- Holds an 8 inch tablet (196 x 118 x 8 mm) from behind, in the window frame of a table-top robot. Two per robot, 10 a year.
- Datum: middle of the tablet's back, x across, y up.
- It presses on a foam pad 14 mm wide, 96 long and 4 thick, centred on y = 0, which should end up 2.7 mm thick.
- The frame offers M3 threaded inserts at x = ±60, y = ±64. Their mouths lie 2.7 mm behind the tablet's back.
- A user may push the screen with 100 N, all of it over one side.
- Room: the frame's roof is at y = 69, and the space for the tablet's plugs begins at x = ±70. The frame is open below. As the window leans back by 5°, the table comes nearer toward the rear: 5.7 mm behind the tablet's back it is at y = -68.7.

The inserts already lie level with the squeezed pad, so the part can be a flat strap with no bend. I have it laser cut from 3.04 mm 5052 sheet.

It is 16 mm wide, 1 mm more than the pad on each side, and ends 2 mm short of the plugs' space. It is 136.4 mm long, which leaves 0.8 mm under the roof and 0.5 mm over the table. Two 3.4 mm holes stand 128 mm apart.

With 100 N spread over the 96 mm pad, the moment in the middle is 50 x (64 - 24) = 2,000 N mm. The section is 16 x 3.04² / 6 = 24.6 mm³, so the stress is 81 MPa against a yield of 193. A 2.28 mm sheet would hold as well, but would bend 2.4 times as far and let the tablet sink from its window.

The part in FreeCAD (millimetres):

```python
"""Tablet clamp. The origin is the strap's own middle, at x = 60 or -60 from the tablet's; z points to the tablet, and the pad's side is z = PLATE."""

import FreeCAD as App
import Part
from FreeCAD import Vector

PLATE = 3.04
CLEAR = {2: 2.4, 2.5: 2.9, 3: 3.4, 4: 4.5}
CLAMP_W = 16
CLAMP_PITCH = 128
SIDES = (1, -1)


def holes(spots, d):
    return [Part.makeCylinder(d / 2, PLATE + 2, Vector(x, y, -1)) for x, y in spots]


length = CLAMP_PITCH + 8.4
clamp = Part.makeBox(CLAMP_W, length, PLATE, Vector(-CLAMP_W / 2, -length / 2, 0))
corners = [e for e in clamp.Edges if e.BoundBox.ZLength > PLATE / 2]
clamp = clamp.makeFillet(3, corners)
clamp = clamp.cut(holes([(0, s * CLAMP_PITCH / 2) for s in SIDES], CLEAR[3]))

result = clamp
Part.show(result)
```
